- Carries a worm and its motor train, and swings +6° on a post to unmesh. Origin: post axis, bracket top; x toward the motor, y toward the wheel.
- Post 15 mm, in bushes of 17 mm outside; flanges set the underside at z 1 and the top at z 48.5.
- Worm axis: y −12.8, z 23.5. Needle bearing 24 × 13 from x −24; thrust pair 26 × 16, from x 27 to 43. A 42 mm housing bolts on at x 41: four M4 on 34, at 45°.
- Wheel and dial: radius 104 about (−53, 101.5), up to z 40.
- Bracket lug: 16 × 6, 8.2 high, front face at y −3, centred on x 28. An M6 screw, its head 9 mm wide and 5 high, and an 8 mm spring press on it at x 32, z 5. Detent ball at (32, 11.5).
- Jam: 2.4 kN thrust. Leaning: 250 N at x 286, a tilt of 72 N m on the post and 61 N m at the housing's face.
- 60 a year.

Two crossing bores must stay true to each other under thrust and tilt, so the block is one solid piece, milled from 6061 and anodised: 65 × 52 × 47.5 mm.

The thrust pair's seat and the 21 mm room for the shaft are bored together, and the needle seat is set true on them from the other end. The pair stands 2 mm proud and so centres the housing.

The wheel comes close to the post. A relief of 104.7 mm radius, cut for both ends of the swing, clears wheel and dial, but leaves only 1.3 mm beside the bush bore. The block therefore closes to a roof above the dial, 7.5 mm thick, which holds the upper bush all round.

Pockets underneath take the lug and the spring. The front wall of the lug's pocket ends the swing, and a conical dimple receives the detent ball. The M6 thread starts below a mouth 7 mm deep, which sinks the screw's head 2 mm behind the front. The mouth is open underneath, where the head stands 0.5 mm out of the block, still 0.5 mm above the level of the bracket's top.

The model, in OpenSCAD:

```openscad
// Worm block. Its underside lies on z = 0, 1 mm above the bracket's top, and its roof reaches over the dial.
// The constants give places from the wheel's axis, and heights from the bracket's underside.

$fn = 96;
eps = 0.01;

// M4 screws of the housing
HOUSING_SCREW_D = 4;
HOUSING_SCREW_TAPPED = 7.2;  // depth of the thread in a blind hole
PITCH = 0.7;
TAP_DRILL = 3.3;
DRILL_POINT = 140;
EDGE = 0.5;  // chamfer of edges and lead-ins
CENTRES = 114.3;
AXIS_H = 41;
BRACKET_T = 17.5;
PIVOT_X = 53;
PIVOT_Y = -101.5;  // on the pitch line, so that the worm's thrust doesn't swing the carrier
UPPER_BUSH_D = 17;
LOWER_BUSH_FLANGE_T = 1;
BLOCK_LEFT = 29;
BLOCK_RIGHT = 94;
BLOCK_FRONT = -138.5;
BLOCK_BACK = -86.5;
FRONT_BEVEL_L = 15;
FRONT_BEVEL = 5.5;
BACK_BEVEL_L = 19;
BACK_BEVEL = 10;
BLOCK_H = BRACKET_T + LOWER_BUSH_FLANGE_T;
BLOCK_TOP_H = 66;
BLOCK_RELIEF_R = 104.7;  // room for wheel and dial
BLOCK_ROOF_H = 58.5;
MESH_SCREW_X = 85;
MESH_SCREW_H = 22.5;
MESH_MOUTH_D = 10;
MESH_MOUTH_DEEP = 7;
MESH_SCREW_D = 6;
MESH_SWING = 6;
LUG_X = 81;
LUG_FRONT = -104.5;
LUG_W = 16;
LUG_ROOM_L = 11;
LUG_ROOM_H = 26.1;
ROOM_R = 2.5;
SPRING_ROOM_W = 11;
SPRING_ROOM_L = 18.4;  // between the housing's lower screws
SPRING_ROOM_Y = -113.3;
SPRING_ROOM_H = 26.8;
PLUNGER_Y = -90;
DIMPLE_D = 4.8;
NEEDLE_D = 24;
NEEDLE_W = 13;
NEEDLE_PRESS = 0.03;
PAIR_D = 26;
PAIR_W = 8;
PAIR_PROUD = 2;  // the pair stands out as the coupling housing's pilot
SHAFT_ROOM_D = 21;
GEARHEAD_CIRCLE = 34;
GEARHEAD_SCREWS = 4;
GEARHEAD_SCREW_ANGLE = 45;

// A place on a front face: z points to -y, y up.
module frontal(x, y, z) {
    translate([x, y, z]) rotate([90, 0, 0]) children();
}

// A blind hole with its drill point, down from z = 0.
module drilled(d, depth) {
    rotate_extrude()
        polygon([[0, eps], [d / 2, eps], [d / 2, -depth],
                 [0, -depth - d / 2 / tan(DRILL_POINT / 2)]]);
}

// A blind tapped hole, drilled two pitches deeper than its thread.
module tapped(d, depth) {
    translate([0, 0, -depth]) cylinder(d = d, h = depth + 2 * eps);
    drilled(TAP_DRILL, depth + 2 * PITCH);
}

// A seat with its lead-in, down from z = 0.
module bored(d, depth) {
    rotate_extrude()
        polygon([[0, eps], [d / 2 + EDGE + eps, eps], [d / 2, -EDGE],
                 [d / 2, -depth], [0, -depth]]);
}

module rounded_rectangle(w, l, r) {
    offset(r = r) square([w - 2 * r, l - 2 * r], center = true);
}

module from_pivot() {
    translate([-PIVOT_X, -PIVOT_Y, 0]) children();
}

// where the frame lies for the block when it is out of mesh
module swung() {
    rotate(-MESH_SWING) children();
}

module datum() {
    from_pivot() translate([0, 0, -BLOCK_H]) children();
}

// A place on the worm's axis: z points to +x.
module on_axis(x) {
    datum() translate([x, -CENTRES, AXIS_H]) rotate([90, 0, 90]) children();
}

// Its front wall ends the swing out of mesh.
module lug_room() {
    swung() from_pivot() translate([LUG_X, LUG_FRONT + LUG_ROOM_L / 2, -eps])
        linear_extrude(LUG_ROOM_H - BLOCK_H + eps)
            rounded_rectangle(LUG_W + 2 * ROOM_R, LUG_ROOM_L, ROOM_R);
}

module spring_room() {
    from_pivot() translate([MESH_SCREW_X, SPRING_ROOM_Y, -eps])
        linear_extrude(SPRING_ROOM_H - BLOCK_H + eps)
            rounded_rectangle(SPRING_ROOM_W, SPRING_ROOM_L, ROOM_R);
}

module outline() {
    polygon([[BLOCK_RIGHT, BLOCK_FRONT], [BLOCK_RIGHT, BLOCK_BACK],
             [BLOCK_LEFT + BACK_BEVEL_L, BLOCK_BACK], [BLOCK_LEFT, BLOCK_BACK - BACK_BEVEL],
             [BLOCK_LEFT, BLOCK_FRONT + FRONT_BEVEL], [BLOCK_LEFT + FRONT_BEVEL_L, BLOCK_FRONT]]);
}

module body() {
    height = BLOCK_TOP_H - BLOCK_H;
    from_pivot() hull() {
        linear_extrude(height - EDGE) outline();
        translate([0, 0, height - eps]) linear_extrude(eps) offset(delta = -EDGE) outline();
    }
}

module relief() {
    datum() cylinder(r = BLOCK_RELIEF_R, h = BLOCK_ROOF_H, $fn = 360);
}

difference() {
    body();
    relief();
    swung() relief();
    lug_room();
    spring_room();

    // the detent's dimple
    swung() from_pivot() translate([MESH_SCREW_X, PLUNGER_Y, -eps])
        cylinder(r1 = DIMPLE_D / 2 + eps, r2 = 0, h = DIMPLE_D / 2 + eps);

    // one bore for both pivot bushes
    rotate([180, 0, 0]) bored(UPPER_BUSH_D, BLOCK_TOP_H - BLOCK_H);
    translate([0, 0, BLOCK_TOP_H - BLOCK_H]) bored(UPPER_BUSH_D, BLOCK_TOP_H - BLOCK_H);

    // seats of the worm's bearings
    on_axis(BLOCK_LEFT) rotate([180, 0, 0]) bored(NEEDLE_D - NEEDLE_PRESS, NEEDLE_W);
    on_axis(BLOCK_RIGHT) bored(PAIR_D, 2 * PAIR_W - PAIR_PROUD);
    on_axis(BLOCK_LEFT - 1) cylinder(d = SHAFT_ROOM_D, h = BLOCK_RIGHT - BLOCK_LEFT + 2);

    on_axis(BLOCK_RIGHT)
        for (i = [0 : GEARHEAD_SCREWS - 1])
            rotate(GEARHEAD_SCREW_ANGLE + i * 360 / GEARHEAD_SCREWS)
                translate([GEARHEAD_CIRCLE / 2, 0, 0])
                    tapped(HOUSING_SCREW_D, HOUSING_SCREW_TAPPED);

    // tapped
    datum() frontal(MESH_SCREW_X, BLOCK_FRONT, MESH_SCREW_H) {
        translate([0, 0, BLOCK_FRONT - SPRING_ROOM_Y])
            cylinder(d = MESH_SCREW_D, h = SPRING_ROOM_Y - BLOCK_FRONT);
        translate([0, 0, -MESH_MOUTH_DEEP])
            cylinder(d = MESH_MOUTH_D, h = MESH_MOUTH_DEEP + eps);
    }
}
```
